- This lid tops a folding toy quadcopter. Turned 45° anticlockwise by hand, it locks four arms spread; turned back, it frees them.
- Datum: centre axis, heights above ground.
- Frame: a 4 mm pivot up to 40 mm, on a drum of 19.6 mm radius whose top is at 36.8 mm and underside at 35.3 mm. The deck outside lies at 34.4 mm.
- Four curved slots in the drum, 4.6 mm wide at 10 mm radius, are open below and limit the turn.
- Two sprung ridges on the drum, 0.75 mm high at 16.1 mm radius, stand at 106° and 286°, with flanks of 40° and 35°.
- Arm roots at 45°, 135°, 225° and 315°: tops at 34.4 mm, 9.7 mm wide, hinged at 26.7 mm radius. A wedge on each begins at 34.1 mm.
- In flight each root pushes up with 6.9 N near 32.6 mm radius.
- It is the face the buyer sees. 100,000 a year.

The lid must pull down on four arm roots, click at both ends of its turn and look good. ABS suits all three: it is stiff and takes a polish or a fine grain cleanly from the mould.

A 42 mm disc carries four tabs, 13.8 mm wide, ending at 33.2 mm to clear the wedges. Two ribs run from the hub along each tab. Where they cross the drum's edge they are 3.9 mm high and, with their draft, 0.63 mm thick on average, and alone they see 6.9 x 13.9/(2 x 0.63 x 3.9²/6) = 30 MPa, against about 40 MPa for ABS.

The roof is only 1.1 mm thick. Ribs of 1.2 mm, a detent ring of 1.3 mm and a hub wall of 1.1 mm under it would show as sink marks on a polished top, so all three are about 0.7 mm at the roof. The bosses need their 1.4 mm walls for the screws, so the top has a fine spark-eroded grain instead of a polish, to hide their marks.

A ramped pad under each tab's end reaches 0.05 mm below the root's top, so it rides up and takes out the play. Chamfered lower edges help the tab over.

Four bosses pass through the slots to the drum's underside. Their 1.6 mm pilots take 2 mm flange screws, which hold the lid down yet let it turn. A ring at 16.1 mm radius has notches 45° apart for the ridges.

CAD program (FreeCAD, mm):

```python
"""Canopy."""

import math
import FreeCAD as App
import Part
from FreeCAD import Vector

DECK = 34.4  # top of the frame and of the arms' roots
WALL = 1.1
DRAFT = 0.6
PLAY = 0.1
HOLD_PILOT_D = 1.6
DRUM_R, DRUM_TOP, DRUM_WALL, DRUM_EDGE = 19.6, 36.8, 1.5, 0.9  # the deck rises under the canopy
DRUM_UNDER = DRUM_TOP - DRUM_WALL
PIVOT_D = 4
PIVOT_PLAY = 0.2
LOCK_ANGLE = 45
HOLD_R, HOLD_BOSS_D = 10, 4.2  # a screw under each tab holds the canopy down through a curved slot
FINGER_Y = 15.45
FINGER_W = 2.7
PIP_ANGLE, PIP_H, PIP_FLAT, DETENT = 106, 0.75, 0.3, 0.55
PIP_FLANKS = (40, 35)  # the steep one holds the canopy locked, the gentle one open
CANOPY_R, CANOPY_Z, CANOPY_TOP, CROWN_R = 21.1, DECK + 2 * PLAY, 42.5, 17.6
TAB_X, TAB_HALF, TAB_TOP = 33.2, 6.9, (40.4, 39.2)  # top: at the disc, at the end
RIDGE_X, RIDGE_HALF, RIDGE_TOP = 31.6, (2.3, 1.7), (41.5, 39.9)
DIMPLE_X, DIMPLE_Y, DIMPLE_D = 29.7, 4.1, 1.5
TAB_LEAD_IN = 0.4  # on the lower edges, so that a tab rides over the arm's root
PAD_HALF, PAD_PRESS = 3.6, 0.05  # a ramped pad under each tab's end rides up on the arm's root, draws the screws' flanges against the drum and pinches the root on the frame by that much
TAB_RIB_Y, RIB_T, RING_Z = 1.9, 0.7, DRUM_TOP + PIP_H - DETENT  # ribs, hub and detent ring are that thin, so that they leave no sink marks on the roof
RING_R = FINGER_Y / math.sin(math.radians(PIP_ANGLE))


def lean(height, angle=DRAFT):
    return abs(height) * math.tan(math.radians(angle))


def outline(points, y=0):
    """A face through (x, z) corners; a corner (a, b, c, d) is reached by an arc through (a, b) that ends at (c, d)."""
    at = lambda p: Vector(p[0], y, p[1])
    edges, here = [], at(points[-1][-2:])
    for p in points:
        end = at(p[-2:])
        curve = Part.LineSegment(here, end) if len(p) == 2 else Part.Arc(here, at(p[:2]), end)
        edges.append(curve.toShape())
        here = end
    return Part.Face(Part.Wire(edges))


def section(points, x=0):
    """A closed wire through (y, z) corners, across the x axis."""
    return Part.makePolygon([Vector(x, y, z) for y, z in [*points, points[0]]])


def oblong(x, y, z):
    corners = [(x[0], y[0]), (x[1], y[0]), (x[1], y[1]), (x[0], y[1]), (x[0], y[0])]
    return Part.makePolygon([Vector(a, b, z) for a, b in corners])


def drafted(x, y, z0, z1, angle=DRAFT):
    """A prism on an oblong that narrows from z0 to z1."""
    inset = lean(z1 - z0, angle)
    small = oblong((x[0] + inset, x[1] - inset), (y[0] + inset, y[1] - inset), z1)
    return Part.makeLoft([oblong(x, y, z0), small], True, True)


def peg(x, y, d, z0, z1, angle=DRAFT):
    """A round boss or core pin, d across at z0, that narrows toward z1."""
    return Part.makeCone(d / 2, d / 2 - lean(z1 - z0, angle), abs(z1 - z0),
                         Vector(x, y, z0), Vector(0, 0, math.copysign(1, z1 - z0)))


def across(points, half):
    """A side profile (x, z), drawn out to both sides."""
    return outline(points, -half).extrude(Vector(0, 2 * half, 0))


def turned(shape, angle):
    return shape.rotated(Vector(0, 0, 0), Vector(0, 0, 1), angle)


def around(*shapes):
    """The shapes, repeated for each of the four tabs."""
    return [turned(shape, angle) for angle in (0, 90, 180, 270) for shape in shapes]


def pip(half, grow=0):
    """The drum's sprung ridge at 106°, which here cuts the notches; it reaches that far to each side of the ring's middle, and points at the pivot."""
    steep, gentle = (PIP_H / math.tan(math.radians(angle)) for angle in PIP_FLANKS)
    top = PIP_FLAT / 2 + grow
    side = section([(-top - gentle, DRUM_TOP), (top + steep, DRUM_TOP), (top, DRUM_TOP + PIP_H), (-top, DRUM_TOP + PIP_H)], RING_R - half)
    return turned(Part.Face(side).extrude(Vector(2 * half, 0, 0)), PIP_ANGLE)


def tab(inset):
    """One of the canopy's tabs, or the room inside it."""
    body = drafted((CANOPY_R - 5, TAB_X - inset), (-TAB_HALF + inset, TAB_HALF - inset), CANOPY_Z, CANOPY_TOP, 2)
    slope = (TAB_TOP[0] - TAB_TOP[1]) / (TAB_X - CANOPY_R)
    body = body.common(across([(0, 0), (TAB_X, 0), (TAB_X, TAB_TOP[1] - inset), (0, TAB_TOP[1] + slope * TAB_X - inset)], 10))
    if inset:
        return body
    body = body.makeFillet(0.6, [e for e in body.Edges if e.CenterOfMass.z > CANOPY_Z + 1 and e.CenterOfMass.x > CANOPY_R - 3])
    edge = lambda s: [(s * (TAB_HALF - TAB_LEAD_IN), CANOPY_Z), (s * (TAB_HALF + 1), CANOPY_Z), (s * (TAB_HALF + 1), CANOPY_Z + TAB_LEAD_IN + 1)]
    return body.cut([Part.Face(section(edge(s))).extrude(Vector(TAB_X + 1, 0, 0)) for s in (1, -1)])


def ridge():
    (h0, h1), (z0, z1) = RIDGE_HALF, RIDGE_TOP
    cut = lambda x, h, z: section([(h, z - 2), (h, z - 0.6), (h - 0.6, z), (0.6 - h, z), (-h, z - 0.6), (-h, z - 2)], x)
    return Part.makeLoft([cut(CANOPY_R - 2.6, h0, z0), cut(RIDGE_X - 0.8, h1, z1 + 0.1), cut(RIDGE_X, h1 - 0.5, z1 - 0.5)], True, True)


def make_canopy():
    roof, r, top = CANOPY_TOP - WALL, CANOPY_R, CANOPY_TOP
    origin, axis = Vector(0, 0, 0), Vector(0, 0, 1)
    canopy = outline([(0, CANOPY_Z), (r, CANOPY_Z), (r - 0.15, top - 3.6), (r - 0.7, top - 1.9, r - 2, top - 0.9), (r - 2.4, top - 0.8),
                      (r - 2.9, top - 0.25, CROWN_R, top), (0, top)]).revolve(origin, axis, 360)
    canopy = canopy.fuse(around(tab(0)))
    canopy = canopy.fuse(around(ridge()))
    room = outline([(0, CANOPY_Z), (r - WALL, CANOPY_Z), (r - WALL - 0.15, top - 3.7), (r - 1.7, top - 2.5, r - 2.6, top - 1.8),
                    (CROWN_R - 0.2, roof), (0, roof)]).revolve(origin, axis, 360)
    canopy = canopy.cut(room)
    canopy = canopy.cut(around(tab(WALL)))
    canopy = canopy.cut(around(*[peg(DIMPLE_X, s * DIMPLE_Y, DIMPLE_D + 0.6, TAB_TOP[1] + 0.6, TAB_TOP[1] + 0.1, 45) for s in (1, -1)]))
    canopy = canopy.cut(peg(0, 0, DIMPLE_D, top, top - 0.2, 45))

    # two ribs run from the hub to the end of each tab, over the drum and then at full depth, and a ramped pad ends it
    step, slope = DRUM_R + 0.3, (TAB_TOP[0] - TAB_TOP[1]) / (TAB_X - CANOPY_R)
    side = across([(0, RING_Z), (step - DRUM_EDGE - 0.2, RING_Z), (step, RING_Z - DRUM_EDGE - 0.2), (step + 0.1, CANOPY_Z + 0.5), (TAB_X - 0.7, CANOPY_Z + 0.5),
                   (TAB_X - 0.7, TAB_TOP[1] - 0.6), (r - 1, TAB_TOP[0] + slope - 0.6), (CROWN_R, top - 0.6), (0, top - 0.6)], 10)
    ribs = [side.common(drafted((TAB_RIB_Y - 0.2, TAB_X), (s * TAB_RIB_Y - RIB_T / 2, s * TAB_RIB_Y + RIB_T / 2), top, CANOPY_Z)) for s in (1, -1)]
    canopy = canopy.fuse(around(*ribs))
    ramp_half = TAB_HALF - WALL - PLAY
    ramp = [(ramp_half, CANOPY_Z), (PAD_HALF, DECK - PAD_PRESS), (-PAD_HALF, DECK - PAD_PRESS), (-ramp_half, CANOPY_Z)]
    canopy = canopy.fuse(around(Part.Face(section(ramp, TAB_X - WALL)).extrude(Vector(WALL, 0, 0))))

    # hub on the frame's pivot, and a boss under each tab that reaches through its slot; the top's spark-eroded grain hides the bosses' sink marks
    canopy = canopy.fuse(peg(0, 0, PIVOT_D + PIVOT_PLAY + 2 * RIB_T, roof, RING_Z))
    canopy = canopy.cut(peg(0, 0, PIVOT_D + PIVOT_PLAY, RING_Z, roof))
    canopy = canopy.fuse(around(peg(HOLD_R, 0, HOLD_BOSS_D + 2 * lean(roof - DRUM_TOP), roof, DRUM_UNDER)))
    canopy = canopy.cut(around(peg(HOLD_R, 0, HOLD_PILOT_D, DRUM_UNDER, roof - PLAY)))

    # detent ring with a notch for each end of the turn
    canopy = canopy.fuse(peg(0, 0, 2 * RING_R + RIB_T, roof, RING_Z).cut(peg(0, 0, 2 * RING_R - RIB_T, RING_Z, roof)))
    notch = pip(FINGER_W / 2 + 0.2, 0.02)
    for turn in (0, -LOCK_ANGLE):
        canopy = canopy.cut([turned(notch, turn), turned(notch, turn + 180)])
    return canopy.removeSplitter()


result = make_canopy()
Part.show(result)
```
